We need a part that holds the drone's two body plates apart. Each plate is 2 mm glass-epoxy, and their facing surfaces are 24 mm apart.

- Take the lower plate's inner face as zero. The part stands square on it and meets the upper plate at 24 mm.
- One M3 screw enters from each end, on the same axis, through a 3.4 mm hole in the plate. The longest reaches 6.5 mm past the plate.
- The screws are tightened to 0.8 N m, which clamps with about 1.3 kN. That is the governing load.
- It works outdoors at −10 to 40 °C, with steady vibration from the rotors.
- Each aircraft has eight, so 1,200 a year.

The clamp force sets the diameter. A 6 mm round with a 3 mm thread leaves π/4 × (36 − 9) = 21 mm², so 1.3 kN gives about 62 MPa. 6061-T6 yields near 240 MPa. On the laminate, the ring outside the 3.4 mm hole has 19 mm² and presses with about 68 MPa.

The length is 24 mm, faced square, because it sets the distance between the plates.

Each end has a threaded hole 9 mm deep. The longest screw enters 6.5 mm, so it cannot bottom before it clamps. The two holes leave 6 mm of solid metal between them.

It is turned from bar, with both threads on the turning axis. It has no flats or shoulders, so either end may go down. Anodising protects it outdoors.

The part in CadQuery (millimetres):

```python
"""Frame spacer."""

import cadquery as cq

GAP = 24
SPACER_D, SPACER_THREAD = 6, 9

result = (
    cq.Workplane("XY")
    .circle(SPACER_D / 2)
    .extrude(GAP)
    .cut(cq.Workplane("XY").circle(3 / 2).extrude(SPACER_THREAD))
    .cut(cq.Workplane("XY", origin=(0, 0, GAP)).circle(3 / 2).extrude(-SPACER_THREAD))
)
```
